- Job: join two carbon tubes end to end in a drone's wing spar, where the wing gets too thin for the larger one.
- Datum: the outer end of the larger tube, on the common axis.
- Larger tube: 22 outside, 20 bore, free inside for 250 mm from its end.
- Smaller tube: 12 outside, 10 bore, running outboard from inside the larger one.
- Load: at 4 g, less its own weight, the outer wing pulls up with 56 N, 271 mm beyond the joint. That is 15 N m of bending, in either direction.
- Environment: outdoors, with damp inside the wing. Bare carbon corrodes metals that touch it.
- The joint is permanent. Nothing may stand out beyond the 22 mm diameter.
- Quantity: 300 a year.

A plain bush fills the space between the tubes. Its length comes from the bending: with 60 mm of grip, the peak pressure on the 12 mm tube is 6 x 15,000 / (12 x 60²) = 2.1 MPa from the bending, and 4 x 56 / (12 x 60) = 0.3 MPa from the pull itself. Together that is 2.4 MPa, which is mild for epoxy.

It is turned and drilled from aluminium 6061-T6 bar. The outside is 19.6 mm and the bore 12.4 mm, so each glue line is 0.2 mm thick. That leaves room for a ply of glass scrim, which sets the gap and keeps carbon and metal apart. Anodising all over, bore included, adds a second barrier against corrosion.

A flange 1.8 mm thick and 22 mm across stops the bush at the larger tube's end, so its depth needs no measuring. Its rim is flush with that tube's outside. If the flange bore straight on the tube's cut end, where the fibres are bare, only the anodising would part them from the metal. So its underside stands 0.2 mm off that end, on a ring of the same scrim, 30 mm across with a 20 mm hole. The ring is bedded in epoxy under the flange when the bush is glued in, and trimmed flush with a knife once the epoxy is hard. Cut to 22 mm beforehand, it would be only 1 mm wide and fall into threads. A chamfer at the inner end helps the bush into the tube, and one at the bore's mouth leads the smaller tube in.

The model, in CadQuery:

```python
"""Spar reducer. z runs outboard from the bush's inner end, which lies 60 inside the larger tube's outer end."""

import cadquery as cq

PANEL_SPAR = (22, 20)
OUTER_SPAR = (12, 10)
REDUCER_L = 60
SPAR_BOND = 0.2  # between carbon and anodised aluminium: epoxy on a ply of glass scrim, which sets the glue line and insulates


def reducer(tube, held, length):
    """A flanged bush that is bonded into a tube, round a thinner spar. A glue line parts its flange from the tube's cut end, too."""
    seat, bore = tube[1] - 2 * SPAR_BOND, round(held + 2 * SPAR_BOND, 1)
    return (
        cq.Workplane("XY")
        .circle(seat / 2)
        .extrude(length + SPAR_BOND)
        .faces(">Z")
        .workplane()
        .circle(tube[0] / 2)
        .extrude(2 - SPAR_BOND)
        .faces("<Z")
        .edges()
        .chamfer(0.8)
        .faces(">Z")
        .edges()
        .chamfer(0.3)
        .faces(">Z")
        .workplane()
        .hole(bore)
        .faces(">Z")
        .edges(cq.selectors.RadiusNthSelector(0))
        .chamfer(0.5)
    )


result = reducer(PANEL_SPAR, OUTER_SPAR[0], REDUCER_L)
```
